- Turned by a hand lever, it pushes the jaw of a low vise on an engraving table.
- Datum: the table's top, on the cam's own axis.
- It turns in a 16 mm bore through the vise body, from z 0 to 13.
- A 6 mm plunger, axis at z 6.5, faces the cam from the jaw's side. Springs hold its flat end against the cam; slack, that end is 5.3 from the axis.
- Half a turn must advance the plunger by at least 1.2 mm with 400 N, and the cam must hold there by itself.
- Lever: 6.35 mm rod, axis at z 17.8, pointing 30° off the jaw's direction when slack.
- A carriage passes at z 24.4.
- Nothing may lift the cam out of its bore in use.
- 400 a year, among brass chips.

An eccentric does this in one piece. I turn it from 303 stainless, which needs no coating where it rubs.

The journal is 15.94 in diameter in the 16 bore. Halfway up, a neck of 12 mm is turned 0.7 off the axis. Slack, its near side is 6 − 0.7 = 5.3 from the axis; half a turn later it is 6.7, so the jaw gains 1.4. With friction of 0.15 on neck and journal, 0.15 × (6 + 8) = 2.1 mm of friction arm outweighs the 0.7 throw, and the cam stays where it is left. A hand needs about 400 × 2.8 = 1,120 N mm, or 19 N at 60 mm.

The neck is 6.4 high. The 6 mm plunger sits in it like a key and keeps the cam from lifting.

The head, 22 across and 9 high, rests on the body and ends at z 22, 2.4 under the carriage. Its cross hole, 6.4 × 14 deep, takes the lever in retaining compound.

CAD program (FreeCAD, mm):

```python
"""Vise cam. The eccentric neck drives the jaw's plunger, which in turn keeps the cam in. It is drawn slack: half a turn clamps, and swings the lever away from the work."""

import FreeCAD as App
import Part
from FreeCAD import Vector

X = Vector(1, 0, 0)
Z = Vector(0, 0, 1)
BOTH = (-1, 1)
VISE_H = 13
CAM_HEAD, CAM_HEAD_H, CAM_JOURNAL, CAM_D, CAM_THROW, PLUNGER_D = 22, 9, 16, 12, 0.7, 6
CAM_NECK = [(VISE_H + s * (PLUNGER_D + 0.4)) / 2 for s in BOTH]
LEVER_D = 6.35
LEVER_Z = 17.8
LEVER_HEADING = 60
LEVER_SEAT = 12


def turned(profile):
    """A body round the z axis from (diameter, z) points."""
    points = [Vector(d / 2, 0, z) for d, z in profile]
    half = Part.Face(Part.makePolygon(points + points[:1]))
    return half.revolve(Vector(0, 0, 0), Z, 360)


LEVER_WAY = App.Rotation(Z, LEVER_HEADING).multVec(X)
LEVER_ROOT = LEVER_WAY * (CAM_HEAD / 2) + Z * LEVER_Z  # lever and cam pass under the carriage's cover, which is 24.4 over the table


def cam_profile():
    journal, top = CAM_JOURNAL - 0.06, VISE_H + CAM_HEAD_H
    return [(0, 0.4), (journal - 1, 0.4), (journal, 0.9), (journal, VISE_H), (CAM_HEAD, VISE_H), (CAM_HEAD, top - 0.6), (CAM_HEAD - 1.2, top), (0, top)]


low, width = CAM_NECK[0], CAM_NECK[1] - CAM_NECK[0]
neck = Part.makeCylinder(CAM_D / 2, width, Vector(0, -CAM_THROW, low))
groove = Part.makeCylinder((CAM_JOURNAL + 1) / 2, width, Vector(0, 0, low)).cut(neck)
lever_hole = Part.makeCylinder((LEVER_D + 0.05) / 2, LEVER_SEAT + 2, LEVER_ROOT, LEVER_WAY * -1)
cam = turned(cam_profile()).cut(groove).cut(lever_hole)

result = cam
Part.show(result)
```
